- Core of a pinch handle: it joins the output shaft of a haptic arm to the grip. Z runs along the shaft from the wrist centre, X along the grip.
- Shaft: collar at Z 28, a 6.47 mm pilot to Z 33.5 with a flat facing +X, then M6 to Z 43. The handle must come off, and return at the same angle without play.
- Two finger levers, 8 mm wide, turn on 2 mm pins at Y ±4, Z 68, and reach down to Z 30. They open by 22° and need a stop at both ends; shut, their inner faces lie at Y ±6.5.
- A 6 mm spring between the levers crosses the axis near Z 54.
- Grip: plastic shells from X 5 to 49 and Z 68 to 88, with a circuit board from Z 79. M2.5 screws come from below at X 13.5 and 42; a 3.5 mm button plunger passes at X 36.
- Load: 10 N anywhere on the grip; 0.78 N m about Z.
- 80 a year.

The thread alone would turn loose under a reversing hand, so the foot does three things. M6 takes the pull along the shaft, an M3 set screw on the flat fixes the angle, and a 2 mm slit with an M2.5 screw clamps the pilot. At the pilot's surface 0.78 N m is 0.78 / 0.00325 = 240 N.

Above, the body is 13 mm thick, so its sides at Y ±6.5 stop the shut levers. A fork 8.4 mm wide holds them with 0.2 mm each side, and its floor at Z 63.4 stops them when open. A 9 mm cross hole clears the spring.

The clamp screw stands at X -7, so that its head clears the tip of the lever at -Y. A knurled head is up to 4.68 mm wide and reaches X -4.66, 0.46 mm short of the lever, which can float to X -4.2. With the screw at X -6.5 the head would reach X -4.16, and the lever could catch on it before it is shut. The lug's face at X -10 leaves a wall of 1.55 mm outside the screw's clearance hole.

The plastic grip should not carry the hand alone, so the stem runs on through it as a spine, 10 mm wide and 3.8 mm thick, under the board. With 10 N at X 49, stress beside the first screw hole is 355 / 18 = 20 MPa. It is highest at the root, X 9, where the top slopes down and leaves a section 13 mm wide and 2.6 mm thick: 400 / 14.6 = 27 MPa, about a tenth of the yield of 6061-T6. A 4.2 mm hole passes the button.

It is milled from 6061 on a carrier, with the small holes drilled in a jig, then tumbled and anodised for the fingers.

The part in build123d (millimetres):

```python
"""Stem."""

from build123d import *

GRIP_FIT = 0.02  # a hole that grips a ground pin is this much smaller
LEAD = 0.3  # lead-in chamfer
PITCHES = {2: 0.4, 2.5: 0.45, 3: 0.5, 4: 0.7, 6: 1}
CLEARANCE = {2: 2.4, 2.5: 2.9, 3: 3.4, 4: 4.5}
STOP_PIN = 2
STEM_Z, STEM_X, STEM_Y = (28, 73.7), 8, 6.5
CLAMP_AT, CLAMP_LUG, SLIT_W, SLIT_END = (-7, 31.5), (-10, 36), 2, 42  # the stem's foot is slit, and clamps the handle shaft; the screw's head clears the lever's tip
HANDLE_THREAD = (35, 43)
HANDLE_PILOT = 6.5
PILOT_DEPTH = 8.2
CLOCK_Z = 31
PIVOT_Y = 4
PIVOT_Z = 68
LEVER_W = 8
FORK_DROP = 4.6
FORK_W = LEVER_W + 0.4
PINCH_SPRING = dict(wire=0.6, outer=6, coils=12, free=30)
SPRING_WAY_Z = 54.3
SPINE_SCREWS = (13.5, 42)
SWITCH_X = 36
BUTTON_WAY = 4.2
SPINE_END = 45.5
SPINE_Y = 5
SPINE_Z = (71.2, 75)
X, Y, Z = Vector(1, 0, 0), Vector(0, 1, 0), Vector(0, 0, 1)
LOW = (Align.CENTER, Align.CENTER, Align.MIN)


def boss(d, length, along, *points, mode=Mode.ADD):
    with Locations(*[Plane(p, z_dir=along).location for p in points]):
        Cylinder(d / 2, length, align=LOW, mode=mode)


def bore(d, depth, along, *points):
    boss(d, depth, along, *points, mode=Mode.SUBTRACT)


def tapped(d, depth, along, *points):
    """A blind thread, with the tap drill's hole two pitches deeper."""
    bore(d, depth, along, *points)
    bore(d - PITCHES[d], depth + 2 * PITCHES[d], along, *points)


def mouth(d, size, along, *points):
    """A 45 degree countersink on a hole of diameter d."""
    with Locations(*[Plane(p, z_dir=along).location for p in points]):
        Cone(d / 2 + size, d / 2, size, align=LOW, mode=Mode.SUBTRACT)


def seat(d, depth, along, *points):
    """A fitting bore with its lead-in."""
    bore(d, depth, along, *points)
    mouth(d, LEAD, along, *points)


(start, end), (lug_x, lug_z), (under, top) = STEM_Z, CLAMP_LUG, SPINE_Z
fork, gap = PIVOT_Z - FORK_DROP, FORK_W / 2
with BuildPart() as stem:
    with BuildSketch(Plane.XZ) as side:
        Polygon((lug_x, start), (STEM_X - 2, start), (STEM_X - 2, fork - 8), (STEM_X, fork - 6), (STEM_X, under), (SPINE_END, under), (SPINE_END, top), (STEM_X + 4, top), (STEM_X + 1, end),
                (gap, end), (gap, fork), (-gap, fork), (-gap, end), (-STEM_X, end), (-STEM_X, lug_z + 4), (lug_x, lug_z), align=None)
        fillet([v for v in side.vertices() if v.X < 1 - STEM_X], 1.2)
        fillet(side.vertices().sort_by_distance((STEM_X, under))[0], 1.6)
    extrude(amount=STEM_Y, both=True)
    with BuildSketch(Plane.XY.offset(top)):
        with Locations(*[(STEM_X + 4 + SPINE_END / 2, s * (SPINE_Y + 4)) for s in (1, -1)]):
            RectangleRounded(SPINE_END, 8, 3.2)
    extrude(amount=under - top, mode=Mode.SUBTRACT)
    seat(HANDLE_PILOT, PILOT_DEPTH, Z, (0, 0, start))
    tapped(6, HANDLE_THREAD[1] - start + 2, Z, (0, 0, start))
    with BuildSketch(Plane.YZ):
        with Locations((0, start)):
            SlotOverall(2 * (SLIT_END - start), SLIT_W, rotation=90)
    extrude(amount=lug_x, mode=Mode.SUBTRACT)
    bore(CLEARANCE[2.5], STEM_Y, -Y, (CLAMP_AT[0], 0, CLAMP_AT[1]))
    bore(2.5, STEM_Y, Y, (CLAMP_AT[0], 0, CLAMP_AT[1]))
    bore(PINCH_SPRING["outer"] + 3, 2 * STEM_Y, Y, (0, -STEM_Y, SPRING_WAY_Z))
    bore(STOP_PIN - GRIP_FIT, 2 * STEM_X + 1, X, *[(-STEM_X, s * PIVOT_Y, PIVOT_Z) for s in (1, -1)])
    bore(3, STEM_X, X, (0, 0, CLOCK_Z))
    bore(2.5, top - under, Z, *[(x, 0, under) for x in SPINE_SCREWS])
    bore(BUTTON_WAY, top - under, Z, (SWITCH_X, 0, under))

result = stem.part
```
